Two octagonal rings are built from straight tubes that only butt together at their mitred corners. This part joins two tubes at a corner; one lies on each side of the ring.

- Tube faces: 22 mm wide, flat, with edges rounded to 2 mm, meeting at 135 degrees.
- The tubes are drilled for 4 mm blind rivets, on their centre lines, 20 and 50 mm from the corner.
- Moment across a corner, in the ring's plane: up to 9 N m, shared by the two sides.
- The rings spin close to people and to one another: no sharp corners, and nothing wider than the tube.
- One shape must fit every corner, either way up.
- The yearly need is 1,920.

The job is flat and the number is high, so the part should be a plain laser blank that can be tumbled in bulk. I use 1.5 mm 5052, powder-coated black.

Two legs follow the tubes at 135 degrees. They are 19 mm wide, which keeps them 1.5 mm inside the tube's edges. Each is 66 mm long from the corner, so 16 mm remain beyond the outer rivet. The ends are rounded to 6 mm.

The two rivets in a leg are 30 mm apart. With a plate on each side, 9 N m puts 9000 / (2 × 30) = 150 N on each rivet. That is 25 MPa where a 4 mm rivet bears on 1.5 mm sheet.

The shape is symmetrical about the corner, so it fits either way up.

The part in FreeCAD (millimetres):

```python
"""Gusset. The ring's corner lies at the origin and points to +y."""

import math
import FreeCAD as App
import Part
from FreeCAD import Vector

PLATE_R = 2
MITRE = 22.5
GUSSET_T, GUSSET_W, GUSSET_L, GUSSET_R = 1.5, 19, 66, 6
GUSSET_HOLES = (20, 50)  # from the corner
RIVET_HOLE = 4.2
GUSSET_LEGS = [App.Rotation(Vector(0, 0, 1), angle) for angle in (-MITRE, 180 + MITRE)]
GUSSET_RIVETS = [leg.multVec(Vector(at, 0, 0)) for leg in GUSSET_LEGS for at in GUSSET_HOLES]

knee = GUSSET_W / 2 / math.cos(math.radians(MITRE))
right, left = ([leg.multVec(Vector(GUSSET_L, y * GUSSET_W / 2, 0)) for y in (-1, 1)] for leg in GUSSET_LEGS)
flat = Part.makePolygon([Vector(0, -knee, 0), *right, Vector(0, knee, 0), *left, Vector(0, -knee, 0)])
gusset = Part.Face(flat).extrude(Vector(0, 0, GUSSET_T))

# upright edges have their centres at half the thickness
upright = [e for e in gusset.Edges if abs(e.CenterOfMass.z - GUSSET_T / 2) < 1e-4]
gusset = gusset.makeFillet(GUSSET_R, [e for e in upright if abs(e.CenterOfMass.x) > 1])
upright = [e for e in gusset.Edges if abs(e.CenterOfMass.z - GUSSET_T / 2) < 1e-4]
gusset = gusset.makeFillet(PLATE_R, [e for e in upright if abs(e.CenterOfMass.x) < 1])

for rivet in GUSSET_RIVETS:
    gusset = gusset.cut(Part.makeCylinder(RIVET_HOLE / 2, GUSSET_T + 2, rivet - Vector(0, 0, 1)))

result = gusset
Part.show(result)
```
